In a hand-operated toggle clamp this piece turns a link's push into the arm's torque: 26.7 kN, square to the crank at 30 mm from the axis, against 800 N m shared by an arm on both ends. From the axis and the middle plane, it runs in two 25 mm bushes at 10 to 20 mm on each side, each with an O-ring of 25 x 1.5 mm outside it, and the arm sits on 19 h9 squares, 68 mm over their ends, outside housing faces at 23.5 mm. The link is 7.7 mm thick, turns on a 12.03 mm pin and passes 17 mm from the axis; two set screws stop the closed crank 26 mm out and 7 mm to each side of the middle, the housing leaves 20 mm of width and a 42 mm sweep, and 3,000 are made yearly.

Torque has to pass from the pin to both squares without a joint that could work loose, so crank and shaft are one forging in 16MnCr5. It is turned and milled, then case-hardened, and the journals are ground to 24.97 mm.

The crank is a fork 19.8 mm wide with an 8 mm slit for the link, which leaves two 5.9 mm cheeks. The slit's floor is an arc of 16.5 mm radius, 0.5 mm clear of the link. At that floor each cheek sees 13.3 kN x 13.5 mm on a height of 22.8 mm, about 350 MPa. Each square carries 400 N m, about 280 MPa in torsion.

The cheeks' flanks are flat from 22 to 30 mm out, so the set screws meet a plane face. The squares' corners are turned down to 24.4 mm to pass bush and O-ring, and a ramp leads both onto the journal.

The model, in OpenSCAD:

```openscad
// Crankshaft.

$fn = 96;
eps = 0.01;

DRILL_POINT = 118;
LEAD_IN = 0.5;
CRANK = 30;
CRANK_PIN_D = 12;
SLIT_W = 8;
EYE_R = 11;
CRANK_W = 19.8;
HUB_R = 15;
CRANK_BLEND_X = 22;
CRANK_BLEND_R = 40;
CRANK_WEB_R = 16.5;  // the floor of the crank's slit, 0.5 clear of the link where it passes nearest
// journals 25 f7, output square 19 h9
JOURNAL_D = 24.97;
SQUARE = 19;
SHOULDER_Z = 23.4;
SHAFT_HALF = 34;
SQUARE_ROOT_R = 0.5;
// the square's corners pass bush and seal, and a ramp leads both onto the journal
SQUARE_CORNER_D = 24.4;
SEAL_RAMP = [22.4, 23.2];
CENTRE_D = 4.2;
CENTRE_PILOT_D = 2;
CENTRE_DEEP = 4;

function polar(length, angle) = length * [cos(angle), sin(angle)];

function turn(angle) = (angle % 360 + 360) % 360;

// The direction in which the belt leaves circle a for circle b.
function leave(a, b) =
    atan2(b[1] - a[1], b[0] - a[0])
    - acos((a[2] - b[2]) / norm([b[0] - a[0], b[1] - a[1]]));

// The points of an arc on circle c, clockwise if it is a hollow.
function arc(c, from, to) =
    let (sweep = c[2] > 0 ? turn(to - from) : -turn(from - to),
         steps = ceil(abs(sweep) / 2))
    [for (i = [0:steps]) [c[0], c[1]] + polar(c[2], from + sweep * i / steps)];

// A face whose edge runs anticlockwise round [x, y, radius] circles; a negative radius is a hollow.
module belt(circles) {
    n = len(circles);
    out = [for (i = [0:n - 1]) leave(circles[i], circles[(i + 1) % n])];
    polygon([for (i = [0:n - 1]) each arc(circles[i], out[(i + n - 1) % n], out[i])]);
}

module rectangle(xs, ys, r) {
    offset(r = r) offset(delta = -r)
        translate([xs[0], ys[0]])
            square([xs[1] - xs[0], ys[1] - ys[0]]);
}

// A solid of revolution about z through [radius, z] points.
module turned(points) {
    rotate_extrude() polygon(points);
}

function point_length(drill) = drill / 2 / tan(DRILL_POINT / 2);

// The room of a through hole with its chamfers, from z = 0 down.
module through(d, length, near = 0.3, far = 0.3) {
    r = d / 2;
    turned([
        [0, eps], [r + near + eps, eps], [r, -near],
        [r, far - length], [r + far + eps, -length - eps], [0, -length - eps]
    ]);
}

module crank_outline() {
    blend = EYE_R + CRANK_BLEND_R;
    belt([
        [0, 0, HUB_R],
        [CRANK_BLEND_X, -blend, -CRANK_BLEND_R],
        [CRANK, 0, EYE_R],
        [CRANK_BLEND_X, blend, -CRANK_BLEND_R]
    ]);
}

r = JOURNAL_D / 2;
corner = SQUARE_CORNER_D / 2;
end = [
    [r, SEAL_RAMP[0]], [corner, SEAL_RAMP[1]], [corner, SHAFT_HALF - LEAD_IN],
    [corner - LEAD_IN, SHAFT_HALF], [0, SHAFT_HALF]
];
cone = (CENTRE_D - CENTRE_PILOT_D) / 2 / tan(30);

module shaft() {
    difference() {
        turned(concat([for (i = [len(end) - 1:-1:0]) [end[i][0], -end[i][1]]], end));
        for (zs = [[SHOULDER_Z, SHAFT_HALF + 1], [-SHAFT_HALF - 1, -SHOULDER_Z]])
            for (a = [0:90:270])
                rotate([0, 0, a]) rotate([90, 0, 0])
                    linear_extrude(2 * r, center = true)
                        rectangle([SQUARE / 2, r + 1], zs, SQUARE_ROOT_R);
    }
}

module slit() {
    linear_extrude(SLIT_W, center = true)
        difference() {
            circle(CRANK + EYE_R + 1);
            circle(CRANK_WEB_R);
        }
}

module centre() {
    turned([
        [0, eps], [CENTRE_D / 2 + eps * tan(30), eps],
        [CENTRE_PILOT_D / 2, -cone], [CENTRE_PILOT_D / 2, -CENTRE_DEEP],
        [0, -CENTRE_DEEP - point_length(CENTRE_PILOT_D)]
    ]);
}

difference() {
    union() {
        shaft();
        linear_extrude(CRANK_W, center = true) crank_outline();
    }
    slit();
    translate([CRANK, 0, CRANK_W / 2])
        through(CRANK_PIN_D, CRANK_W, LEAD_IN, LEAD_IN);
    for (a = [0, 180])
        rotate([a, 0, 0]) translate([0, 0, SHAFT_HALF]) centre();
}
```
